Inside an inspection cell, a 2 mm sheet partition carries a camera that must not tremble. Two uprights behind it hold it steady; design that upright.
- It stands between two steel cross rails, 40 mm wide, with 1055 mm clear between them.
- The partition's back lies 2 mm behind the rails' front faces and rests on the upright.
- Four M5 screws come through the partition on the upright's centreline, at 225, 435, 645 and 855 mm above the lower rail.
- The uprights are 230 mm apart. A tunnel 181 mm wide passes midway between them.
- An electrical panel hangs 45 mm behind the partition.
- Load: 50 N, square to the partition at 475 mm height, shared by both uprights. Allow 0.1 mm at the upright.
- Ten a year.

Stiffness is asked for, in a space 45 mm deep and 24.5 mm from the screws to the tunnel's side. Square steel tube, 40 x 40 x 2 mm, fits both, with 5 mm left to the panel behind and 4.5 mm to the tunnel.

With I = 71 000 mm⁴ and 25 N on each upright, it bends by about 0.04 mm over 1055 mm. Even if one took the whole 50 N, it would stay under 0.1 mm.

The tube is sawn to 1055 mm and welded between the rails, set back by the sheet's 2 mm so that the partition ends flush with them. Four 7 mm holes in the front wall take M5 rivet nuts, because the wall is too thin to tap. It is coated with the rest of the frame.

The part in FreeCAD (millimetres):

```python
"""Wall post."""

import FreeCAD as App
import Part
from FreeCAD import Vector

LEFT = Vector(-1, 0, 0)
RIGHT = Vector(1, 0, 0)
HEIGHT = 1900
TUBE, TUBE_WALL, TUBE_R = 40, 2, 3
HALF = TUBE / 2
WAIST = 805
LINTEL = HEIGHT - TUBE
RIVET_NUT_D = 7
WALL_SCREWS = (1030, 1240, 1450, 1660)


def rounded_bar(width, radius, length):
    bar = Part.makeBox(width, width, length, Vector(-width / 2, -width / 2, 0))
    uprights = [e for e in bar.Edges if abs(e.CenterOfMass.z - length / 2) < 0.01]
    return bar.makeFillet(radius, uprights)


length = LINTEL - WAIST
outside = rounded_bar(TUBE, TUBE_R, length)
inside = rounded_bar(TUBE - 2 * TUBE_WALL, TUBE_R - TUBE_WALL, length)
piece = outside.cut(inside)

holes = [
    Part.makeCylinder(RIVET_NUT_D / 2, 2 * TUBE_WALL, LEFT * HALF + Vector(0, 0, z - WAIST), RIGHT)
    for z in WALL_SCREWS
]
piece = piece.cut(holes)

result = piece
Part.show(result)
```
